A stepper drives this shaft through a coupling; its 17 teeth drive a larger gear. Heights run toward the motor from the front bearing's inner face, in mm.

- Front bearing: bore 6.35, inner ring 8.6 across, height −4.98 to 0.
- Rear bearing: bore 12.7, inner ring 17.6 across, height 8.2 to 16.1. Both inner rings are tight and must run true to each other.
- Mating gear: 72 teeth, module 1, 20 degrees, shift +0.65, root 70.8 across, height 0.9 to 7.3, centres 45.6.
- Coupling hub: bore 10, height 16.8 to 24.8, with a clamp and a set screw at mid-length.
- The motor's 6.35 shaft ends at height 23.4 on the same axis and must not touch.
- Load: 2.3 N m at most, 225 N at the teeth at peak running torque; up to 1,270 rpm, both ways, in grease.
- Yearly need: 200.

Each of these teeth works 4.2 times for every one on the mating gear, so they are hardened. 42CrMo4 allows that, and both bearing seats are ground afterwards in one holding, so they run true to each other.

Gear and shaft are one piece, turned and then hobbed. A shift of +0.55 completes the 1.2 that the centres ask for and keeps a 17-tooth pinion clear of undercut. The teeth are 7 mm wide, overlapping the mating gear by 0.3 mm at each side. The collar behind them is 15 mm across, just under the 15.6 mm root, so the hob runs out over it. Half-round grooves free the grinding wheel at both shoulders.

The 12.7 mm seat continues 0.7 mm past its bearing, and its end stops the coupling hub. The 10 mm stub has a flat for the set screw. Beyond that, a hollow 7.3 mm wide and 2 mm deep lets the motor's shaft end turn free, with 0.9 mm left in front of it.

CAD program (FreeCAD, mm):

```python
"""Pinion shaft. z rises toward the motor; the front bearing's inner face, where the brief's heights start, lies at z = -6.815."""

import math
import FreeCAD as App
import Part
from FreeCAD import Vector

INCH = 25.4
R4 = (INCH / 4, INCH * 5 / 8, 4.98, 0, 0, 8.6)
R8 = (INCH / 2, INCH * 9 / 8, 7.94, 0, 0, 17.6)
FR8 = (*R8[:3], 31.1, 1.57, R8[5])
SEAT_PRESS = 0.009
NOSE_PRESS = 0.008
PINION_TEETH = 17
PRESSURE_ANGLE = 20
WHEEL_FACE, PINION_FACE = INCH / 4, 7.0
MODULE = 1
PINION_SHIFT = 0.55
TOOTH_THINNING = 0.04
PINION_TIP = 19.9
ROOT_R = 0.3
MOTOR_PLATE_T = 11.8
EDGE_BREAK, LEAD_IN = 0.3, 0.4
FLANGE_NUT_Z = 8.8
HUB_LAND = 0.4
REAR_BEARING_Z = FLANGE_NUT_Z - R8[2]
WHEEL_Z = REAR_BEARING_Z - HUB_LAND - WHEEL_FACE
PINION_Z, PINION_GAP = WHEEL_Z - (PINION_FACE - WHEEL_FACE) / 2, 0.6
NOSE_BEARING_Z, PINION_BEARING_Z = PINION_Z - PINION_GAP, PINION_Z + PINION_FACE + PINION_GAP
NOSE_SEAT_Z = NOSE_BEARING_Z - R4[2]
SPACER_L = INCH
MOTOR_Z = MOTOR_PLATE_T + SPACER_L
FLAT_DEPTH = 0.5
COUPLING_L = 25.0
COUPLING_HUB_L = 8.0
HUB_GAUGE = 2.2  # from the motor's flange to the back of its hub
COUPLING_Z = MOTOR_Z - HUB_GAUGE - COUPLING_L
NOSE_Z, STUB_END_Z = NOSE_SEAT_Z + 0.2, COUPLING_Z + COUPLING_HUB_L - EDGE_BREAK
NOSE_SHOULDER_D, REAR_SHOULDER_D = 8.6, 15.0
RUN_OUT_R = 0.5  # half-round grooves, where the ground seats meet their shoulders
RUN_OUTS = [((R4[0] + NOSE_PRESS) / 2, NOSE_BEARING_Z - RUN_OUT_R), ((FR8[0] + SEAT_PRESS) / 2, PINION_BEARING_Z + RUN_OUT_R)]
STUB_D, STUB_PLAY = 10.0, 0.01
STUB_FLAT_Z, STUB_FLAT_L = COUPLING_Z + COUPLING_HUB_L / 2, 3.4
HOLLOW_D, HOLLOW_DEPTH = 7.3, 2.0


def lathe_section(runs):
    """Half section (radius, z) of a round piece, ready to revolve about z; the run-outs join the runs of points."""
    runs = [[Vector(r, 0, z) for r, z in run] for run in runs]
    edges = Part.makePolygon(runs[0]).Edges
    for before, after, (r, z) in zip(runs, runs[1:], RUN_OUTS):
        edges.append(Part.Arc(before[-1], Vector(r - RUN_OUT_R, 0, z), after[0]).toShape())
        edges += Part.makePolygon(after).Edges
    edges.append(Part.makeLine(runs[-1][-1], runs[0][0]))
    return Part.Face(Part.Wire(edges))


def gear_outline(teeth, shift, tip_d):
    """Involute teeth, topped at tip_d; one points along +x."""
    alpha = math.radians(PRESSURE_ANGLE)
    pitch = MODULE * teeth / 2
    base, tip, root = pitch * math.cos(alpha), tip_d / 2, pitch - MODULE * (1.25 - shift)
    thickness = MODULE * (math.pi / 2 + 2 * shift * math.tan(alpha)) - TOOTH_THINNING

    def half_angle(r):
        roll = math.acos(min(base / r, 1))
        return thickness / (2 * pitch) + math.tan(alpha) - alpha - math.tan(roll) + roll

    def polar(r, angle):
        return Vector(r * math.cos(angle), r * math.sin(angle), 0)

    start, step = max(base, root + ROOT_R), 2 * math.pi / teeth
    flank = [start + (tip - start) * k / 4 for k in range(5)]
    foot = half_angle(start) + ROOT_R / root
    blend = (root + 0.3 * ROOT_R, half_angle(start) + 0.3 * ROOT_R / root)
    sides = []
    for side in (-1, 1):
        fillet = Part.Arc(polar(root, side * foot), polar(blend[0], side * blend[1]), polar(start, side * half_angle(start)))
        involute = Part.BSplineCurve()
        involute.interpolate([polar(r, side * half_angle(r)) for r in flank])
        sides.append([fillet.toShape(), involute.toShape()])
    top = Part.Arc(polar(tip, -half_angle(tip)), polar(tip, 0), polar(tip, half_angle(tip))).toShape()
    gap = Part.Arc(polar(root, foot), polar(root, step / 2), polar(root, step - foot)).toShape()
    tooth = [*sides[0], top, *reversed(sides[1]), gap]
    edges = [edge.rotated(Vector(0, 0, 0), Vector(0, 0, 1), k * 360 / teeth) for k in range(teeth) for edge in tooth]
    return Part.Face(Part.Wire(edges))


def pinion_shaft_profile(gear_d):
    """Radius and z from the nose to the stub, with the gear as a plain disc, in runs parted by the run-outs; the coupling's hub stops on the end of the bearing seat."""
    nose, seat, stub = (R4[0] + NOSE_PRESS) / 2, (FR8[0] + SEAT_PRESS) / 2, (STUB_D - STUB_PLAY) / 2
    return [
        [
            (0, NOSE_Z), (nose - LEAD_IN, NOSE_Z), (nose, NOSE_Z + LEAD_IN), (nose, NOSE_BEARING_Z - 2 * RUN_OUT_R),
        ],
        [
            (nose, NOSE_BEARING_Z), (NOSE_SHOULDER_D / 2, NOSE_BEARING_Z), (NOSE_SHOULDER_D / 2, PINION_Z), (gear_d / 2, PINION_Z),
            (gear_d / 2, PINION_Z + PINION_FACE), (REAR_SHOULDER_D / 2, PINION_Z + PINION_FACE), (REAR_SHOULDER_D / 2, PINION_BEARING_Z),
            (seat, PINION_BEARING_Z),
        ],
        [
            (seat, PINION_BEARING_Z + 2 * RUN_OUT_R), (seat, COUPLING_Z - LEAD_IN), (seat - LEAD_IN, COUPLING_Z), (stub, COUPLING_Z),
            (stub, STUB_END_Z - EDGE_BREAK), (stub - EDGE_BREAK, STUB_END_Z), (0, STUB_END_Z),
        ],
    ]


section = lathe_section(pinion_shaft_profile(REAR_SHOULDER_D + LEAD_IN))
shaft = section.revolve(Vector(0, 0, 0), Vector(0, 0, 1), 360)

gear = gear_outline(PINION_TEETH, PINION_SHIFT, PINION_TIP).extrude(Vector(0, 0, PINION_FACE))
gear.translate(Vector(0, 0, PINION_Z))
shaft = shaft.fuse(gear).removeSplitter()

hollow = Part.makeCylinder(HOLLOW_D / 2, HOLLOW_DEPTH, Vector(0, 0, STUB_END_Z - HOLLOW_DEPTH))
flat = Part.makeBox(
    2 * FLAT_DEPTH, STUB_D, STUB_FLAT_L,
    Vector(STUB_D / 2 - FLAT_DEPTH, -STUB_D / 2, STUB_FLAT_Z - STUB_FLAT_L / 2),
)
shaft = shaft.cut(hollow).cut(flat)

result = shaft
Part.show(result)
```
